A knee damper meters its oil with two small rotary valves. Each needs a fixed sleeve that holds the turning core and carries its motor.

Zero is the damper block's lower face, up is into the block. The seat is reamed to 10 mm, 25 deep, and its mouth is chamfered to 10.9 mm. A 3 mm gallery brings oil at up to 250 bar from one side at 17.5; it leaves through the seat's upper end. The hardened steel core is 5.97 mm across, ends at 23, and has two opposite 2.5 mm ports at 17.5 and an O-ring at 8. It goes in from below.

Under the face, a 7 mm collar and coupling turn down to -10. The 10 mm gearmotor seats at -14 by an M8 x 0.5 nose, 4 mm long. Keep within 16 mm across there.

Oil up to 115 °C. 600 a year.

Phosphor bronze lets a hardened core turn without seizing, and it turns well in small lots. The motor's seat and the 6 mm bore are cut in one chucking, to keep them in line; the core then has 0.03 mm of clearance, which the press fit below roughly halves.

The upper part is 10.03 mm across, a press fit. A groove 4.5 mm wide at 17.5 carries oil from the single gallery round to two opposite 2.5 mm ports, so pressure doesn't push the core aside. It also means the sleeve can be pressed in at any angle.

An O-ring at 12 seals toward the outside. Its groove leaves 0.82 mm for a 1 mm cord. The bore's lower mouth opens to 6.7 mm, so that the core's own O-ring isn't cut.

Below the face a 12 mm cup seats on the block. It is 7.5 mm inside, clear of the coupling, and ends at -14 in the motor's M8 x 0.5 thread.

The part in CadQuery (millimetres):

```python
"""Valve sleeve."""

import cadquery as cq

PRESS = 0.03
BULGE_LOW = 30
SLEEVE_D = 10
SLEEVE_NOSE = 24
SLEEVE_CUP = 14
CORE_D = 6
PORT_Z = 47.5
SLEEVE_SEAL_Z = 12
SLEEVE_LEAD = (6.7, 1)  # the stem seal's lead-in: mouth, depth
SLEEVE_THREAD = (8, 5.5 - SLEEVE_CUP)  # diameter, upper end
SLEEVE_PORT = (2.5, PORT_Z - BULGE_LOW)  # diameter, height


def groove(r, floor_r, z, wide):
    """Four corners of a groove in a profile that runs upward; with a negative width, downward."""
    return (r, z - wide / 2), (floor_r, z - wide / 2), (floor_r, z + wide / 2), (r, z + wide / 2)


r, thread_r = (SLEEVE_D + PRESS) / 2, SLEEVE_THREAD[0] / 2
port_d, port_z = SLEEVE_PORT

sleeve = (
    cq.Workplane("XZ")
    .polyline([
        (thread_r, -SLEEVE_CUP),
        (6 - 0.4, -SLEEVE_CUP),
        (6, -SLEEVE_CUP + 0.4),
        (6, 0),
        (r - 0.3, 0),
        (r - 0.3, 1),
        (r, 1),
        *groove(r, SLEEVE_D / 2 - 0.82, SLEEVE_SEAL_Z, 1.4),
        *groove(r, r - 0.9, port_z, 4.5),
        (r, SLEEVE_NOSE - 0.6),
        (r - 0.6, SLEEVE_NOSE),
        (CORE_D / 2, SLEEVE_NOSE),
        (CORE_D / 2, SLEEVE_LEAD[1]),
        (SLEEVE_LEAD[0] / 2, 0),
        (thread_r - 0.25, 0),
        (thread_r - 0.25, SLEEVE_THREAD[1]),
        (thread_r, SLEEVE_THREAD[1]),
    ])
    .close()
    .revolve(360, (0, 0, 0), (0, 1, 0))
)

port = (
    cq.Workplane("YZ", origin=(SLEEVE_D / 2, 0, port_z))
    .circle(port_d / 2)
    .extrude(-(SLEEVE_D + 1))
)

result = sleeve.cut(port)
```
